- Purpose: keeps a glider's plug-on wing panel from sliding off its joiner tube. The user fits and removes the panel in the field.
- Datum: x outboard from the fuselage centre, y aft, z up.
- Panel: root face at x 12. A solid foam block, x 12 to 70 and y 410 to 438, is there to anchor in. The seat is at z 139.5 with 17 mm of foam below it and the wing's top skin at z 144.
- Fuselage: inside the root a threaded plate, its top at z 139.5, takes one M4 screw from above at x 6, y 424. The opposite panel's part comes up to the centre plane, x 0.
- Load: the panel, 0.33 kg, pulling outboard at 4 g, which is 13 N.
- It slides over the edge of the threaded plate each time the wing goes on.
- Two per aircraft, 6,000 a year.

Foam can't hold a screw, so a nylon tongue carries the pull from the M4 screw into the panel. At 6,000 a year it is injection moulded in PA6.

The plate is 62 x 18 x 3 and runs from x 1 to 63, so 11 mm stands out of the root. Its 4.5 mm hole leaves about 2.7 mm to the end. The 13 N shears roughly 2 x 2.7 x 3 = 16 mm², under 1 MPa.

Two pegs, 6 mm thick and 9 long, key into the foam at x 26 and 52. They press on it with 13 / (2 x 6 x 9) = 0.12 MPa, so the joint doesn't hang on glue alone. The pegs are cored from above to avoid thick lumps of nylon.

The lowest 1 mm is bevelled at 45° all round, so the tab rides up onto the threaded plate instead of butting against it.

The model, in CadQuery:

```python
"""Root tab.

The origin is the middle of the plate's underside, at x 32, y 424, z 139.5 of the brief's datum; the axes run the same way.
"""

import math
import cadquery as cq

DRAFT = 1.5
CHAMFER = 0.5
TAB_WIDTH, TAB_LENGTH, TAB_HEIGHT = 62, 18, 3
TAB_AT = (32, 424, 139.5)
TAB_PEGS, TAB_PEG_D, TAB_PEG_H = (-6, 20), 6, 9
WING_BOLT_X = 6
BOLT_HOLE = 4.5
TAB_LEAD_IN = 1
WINDOW_R = 4

plan = cq.Sketch().rect(TAB_WIDTH, TAB_LENGTH).vertices().fillet(WINDOW_R)
peg_points = [(x, 0) for x in TAB_PEGS]
bore_depth = TAB_HEIGHT + TAB_PEG_H - 1.5

tab = (
    cq.Workplane("XY", origin=(0, 0, TAB_LEAD_IN))
    .placeSketch(plan)
    .extrude(TAB_HEIGHT - TAB_LEAD_IN, taper=DRAFT)
    .faces(">Z")
    .edges()
    .chamfer(CHAMFER)
)
# it rides up on the threaded plate
lead_in = cq.Workplane("XY", origin=(0, 0, TAB_LEAD_IN)).placeSketch(plan).extrude(-TAB_LEAD_IN, taper=45)
# hollow pegs anchor it in the foam
pegs = (
    cq.Workplane("XY")
    .pushPoints(peg_points)
    .circle(TAB_PEG_D / 2)
    .extrude(-TAB_PEG_H, taper=DRAFT)
    .faces("<Z")
    .edges()
    .chamfer(CHAMFER)
)

result = (
    tab.union(lead_in)
    .union(pegs)
    .faces(">Z")
    .workplane(origin=(0, 0, 0))
    .pushPoints(peg_points)
    .circle(1.5)
    .cutBlind(-bore_depth, taper=math.degrees(math.atan((1.5 - 1.2) / bore_depth)))
    .faces(">Z")
    .workplane(origin=(0, 0, 0))
    .pushPoints([(WING_BOLT_X - TAB_AT[0], 0)])
    .hole(BOLT_HOLE)
)
```
